Each side of a four-wheeled classroom robot needs a rail that carries two gearmotors and ties floor, deck and bumpers together; 4,000 a year, one design for left and right. Take the centre of its outer face as datum. Floor and deck lie against it 18 mm below and above, with M3 screws 6 mm inboard at ±53.5 mm along; the bumpers' screws are at ±80.5. The motors sit inboard at ±72, each with a 7 mm pilot and two M3 screws 17 mm apart vertically. A second motor type shares the shaft position, with a peg 11.5 mm nearer the middle and two M3 holes 17.5 mm apart, 20.5 mm nearer. The bumpers are hollow, their inner faces at ±96, and their open ends should be closed. They are 1.5 mm sheet: outside, a face 24 mm high, then slopes at 35° to the lips, which lie against the rail 18 mm below and above, as floor and deck do. A wheel can bring 100 N down or 150 N lengthwise, 17 mm outboard; the deck can add 105 N.

A channel gives a flat motor seat and two screw flanges in one piece. I laser-cut and fold it from 1.5 mm 5052-H32, which takes a 1.5 mm inside bend, then powder coat it.

The flanges are 11 mm wide and 170 mm long, so they meet both panels and both bumpers. With 105 N spread along the flange edge, bending is 105 × 9.5 / 64 mm³, about 16 MPa.

Each motor gets a 7.4 mm pilot hole and two 3.4 mm holes. The second type's peg and screw holes lie towards the middle, beside a 5 × 6 mm window. Everything is symmetrical, so one part fits either side.

The web runs on past the flanges as ears that fill the bumpers' ends with a 0.5 mm gap. Reliefs 1.5 mm wide separate the ears from the bends.

Eight 4.2 mm holes take clinch nuts. Their edges are only 0.9 mm from the bend, so they are drilled after folding.

The model, in OpenSCAD:

```openscad
// Side rail. The web's outer face lies on z = 0, the flanges point to +z.

$fn = 96;
eps = 0.01;

SIDES = [-1, 1];
WHEELBASE = 144;
BODY_L = 195;
BODY_W = 140;
BODY_H = 39;
SHEET = 1.5;
BEND_R = 1.5;
PANEL_CORNER_R = 0.8;
M3_HOLE = 3.4;
SCREW_X = 64;
PANEL_SCREW_Y = 53.5;
BUMPER_SCREW_Y = 80.5;
FACE_H = 24;
CHAMFER_ANGLE = 35;
RAIL_H = BODY_H - 2 * SHEET;
FLANGE_W = 11;
FLANGE_L = 170;
FLANGE_CORNER_R = 1.5;
RAIL_END_GAP = 0.5;
RELIEF_W = 1.5;
RELIEF_DEPTH = 1;
EAR_R = 0.5;
CLINCH_HOLE = 4.2;
MOTOR_PILOT_HOLE = 7.4;
MOTOR_SCREW_PITCH = 17;
// seat for the 1:48 TT gearmotor
TT_PEG_AT = 11.5;
TT_PEG_HOLE = 4;
TT_SCREW_AT = 20.5;
TT_SCREW_PITCH = 17.5;
TT_WINDOW_AT = 32;
TT_WINDOW = [5, 6];

RAIL_FLAT = RAIL_H / 2 - SHEET - BEND_R;
RAIL_NUTS = [for (y = [PANEL_SCREW_Y, BUMPER_SCREW_Y], s = SIDES) s * y];

end_inset = SHEET + RAIL_END_GAP;
face_h = FACE_H / 2 - end_inset * tan((90 - CHAMFER_ANGLE) / 2);
end = BODY_L / 2 - end_inset;
relief = FLANGE_L / 2 + RELIEF_W;

module rounded_rectangle(size, r) {
    offset(r = r) square([size[0] - 2 * r, size[1] - 2 * r], center = true);
}

// Height of the centre of a circle at x that touches the ear's sloping edge from inside.
function ear_arc_y(x, r) =
    face_h + (end - x) * tan(CHAMFER_ANGLE) - r / cos(CHAMFER_ANGLE);

// An ear that fills the bumper.
module ear() {
    hull()
        for (s = SIDES) {
            translate([end - BEND_R, s * ear_arc_y(end - BEND_R, BEND_R)])
                circle(BEND_R);
            translate([relief + EAR_R, s * ear_arc_y(relief + EAR_R, EAR_R)])
                circle(EAR_R);
        }
}

module web_outline() {
    // rounds the inner corners of the bend reliefs
    offset(r = -EAR_R) offset(delta = EAR_R) {
        square([FLANGE_L, 2 * RAIL_FLAT], center = true);
        square([2 * (relief + EAR_R), 2 * (RAIL_FLAT - RELIEF_DEPTH)], center = true);
        ear();
        mirror([1, 0]) ear();
    }
}

// The flat web between the bends, with an ear at each end that fills the bumper.
module rail_web() {
    difference() {
        web_outline();
        for (a = SIDES) {
            translate([a * WHEELBASE / 2, 0])
                circle(d = MOTOR_PILOT_HOLE);
            translate([a * (WHEELBASE / 2 - TT_PEG_AT), 0])
                circle(d = TT_PEG_HOLE);
            translate([a * (WHEELBASE / 2 - TT_WINDOW_AT), 0])
                rounded_rectangle(TT_WINDOW, PANEL_CORNER_R);
            for (b = SIDES) {
                translate([a * WHEELBASE / 2, b * MOTOR_SCREW_PITCH / 2])
                    circle(d = M3_HOLE);
                translate([a * (WHEELBASE / 2 - TT_SCREW_AT), b * TT_SCREW_PITCH / 2])
                    circle(d = M3_HOLE);
            }
        }
    }
}

// Cross-section of both flanges with their bends, taller than the rail.
module flange_section() {
    difference() {
        translate([0, FLANGE_W])
            rounded_rectangle([RAIL_H, 2 * FLANGE_W], BEND_R + SHEET);
        translate([0, SHEET + FLANGE_W])
            rounded_rectangle([RAIL_H - 2 * SHEET, 2 * FLANGE_W], BEND_R);
        // leaves a sliver that overlaps the web
        square([2 * (RAIL_FLAT - eps), 2 * FLANGE_W], center = true);
    }
}

// Side view of a flange, with the holes for the clinch nuts.
module flange_side() {
    difference() {
        hull() {
            translate([-FLANGE_L / 2, -eps])
                square([FLANGE_L, SHEET]);
            for (s = SIDES)
                translate([s * (FLANGE_L / 2 - FLANGE_CORNER_R), FLANGE_W - FLANGE_CORNER_R])
                    circle(FLANGE_CORNER_R);
        }
        for (x = RAIL_NUTS)
            translate([x, BODY_W / 2 - SCREW_X])
                circle(d = CLINCH_HOLE);
    }
}

module flanges() {
    intersection() {
        rotate([90, 0, 90])
            linear_extrude(FLANGE_L + 2 * eps, center = true)
                flange_section();
        rotate([90, 0, 0])
            linear_extrude(RAIL_H + 2 * eps, center = true)
                flange_side();
    }
}

union() {
    linear_extrude(SHEET) rail_web();
    flanges();
}
```
